- Turns the ceramic rotor of a pump's liquid valve through 123° and passes a spring's push on to it.
- Datum: the rotor's back face is z = 0, with z running toward the motor. Angles run counterclockwise, seen from the rotor.
- Rotor: 12 mm across, with two blind holes 2.2 mm wide at 4 mm radius, at 90° and 300°. Two 2 x 4 mm pins reach 1.5 mm into them.
- Spring: 85 N, through a PTFE washer (11.6 outside, 6.2 bore) that starts at z = 2.5.
- Retainer: 12.4 mm bore to z = 15.6, then a 6.0 mm guide bore to 18.6.
- Motor coupling: slot 2.9 mm wide, z = 19.8 to 25.3, parallel to the 90° line and 0.75 mm off centre toward 0°. The valve is pushed on by hand and must fit one way only.
- Torque: 420 N mm if the rotor sticks.
- Damp air, 5 to 40 °C; an O-ring keeps liquid away.
- 1,000 a year.

The stem has to push the rotor and turn it, so it is a flat head on a shank that ends in a blade. I turn it from 303 stainless, which cuts freely and stands damp air, then mill the blade and ream the pin holes.

- **Head:** 11.6 mm across, as wide as the washer, and 0.4 mm clear all round in the retainer. It is 2.5 mm thick, which fills the space between rotor and washer.
- **Pin holes:** 1.98 mm, so the pins press in. They go right through, and the washer behind stops the pins backing out. If one pin takes all the torque it carries 420 / 4 = 105 N, or on average 105 / (2 x 2.5) = 21 MPa on the hole.
- **Shank:** 5.9 mm in the 6.0 mm guide, and round until 0.4 mm past it.
- **Blade:** 2.5 mm thick and 0.75 mm off centre. Half a turn out, it overlaps the slot's wall by 1.3 mm and cannot enter. Bevels of 0.9 mm help it find the slot. It ends 0.8 mm short of the slot's floor, so the motor does not push on the rotor.

CAD program (build123d, mm):

```python
"""Valve stem. z = 0 is the rotor's back face, as in the brief, but here z runs toward the rotor, so the stem lies at negative z."""

from math import cos, radians, sin
from build123d import *

ON, UNDER = (Align.CENTER, Align.CENTER, Align.MIN), (Align.CENTER, Align.CENTER, Align.MAX)
PIN_D = 2
ROTOR_PINS = [(4, 90), (4, 300)]
STEM_D, STEM_L, STEM_HEAD_D, STEM_HEAD_T = 6, 24.5, 11.6, 2.5
BLADE_W = 2.5
BLADE_OFF = 0.75
BLADE_L = 5.5
BLADE_LEAD = 0.9


def polar(r, angle):
    return r * cos(radians(angle)), r * sin(radians(angle))


def hole(d, depth, *places):
    with Locations(*places):
        Cylinder(d / 2, depth, align=UNDER, mode=Mode.SUBTRACT)


def turned(*points):
    """Revolves an outline of (radius, z) about z."""
    with BuildPart() as part:
        with BuildSketch(Plane.XZ):
            with BuildLine():
                Polyline(*points, close=True)
            make_face()
        revolve(axis=Axis.Z)
    return part.part


r = STEM_D / 2 - 0.05
with BuildPart() as stem:
    add(turned((0, 0), (STEM_HEAD_D / 2, 0), (STEM_HEAD_D / 2, -STEM_HEAD_T), (r, -STEM_HEAD_T), (r, 0.5 - STEM_L), (r - 0.5, -STEM_L), (0, -STEM_L)))
    with Locations(*[(BLADE_OFF + side * (BLADE_W + STEM_D) / 2, 0, -STEM_L) for side in (-1, 1)]):
        Box(STEM_D, STEM_D, BLADE_L, align=ON, mode=Mode.SUBTRACT)
    with BuildSketch(Plane.XZ):  # lead-in
        with Locations(*[(BLADE_OFF + side * BLADE_W / 2, -STEM_L) for side in (-1, 1)]):
            RegularPolygon(BLADE_LEAD, 4)
    extrude(amount=r, both=True, mode=Mode.SUBTRACT)
    hole(PIN_D - 0.02, STEM_HEAD_T, *[(*polar(*pin), 0) for pin in ROTOR_PINS])

result = stem.part
```
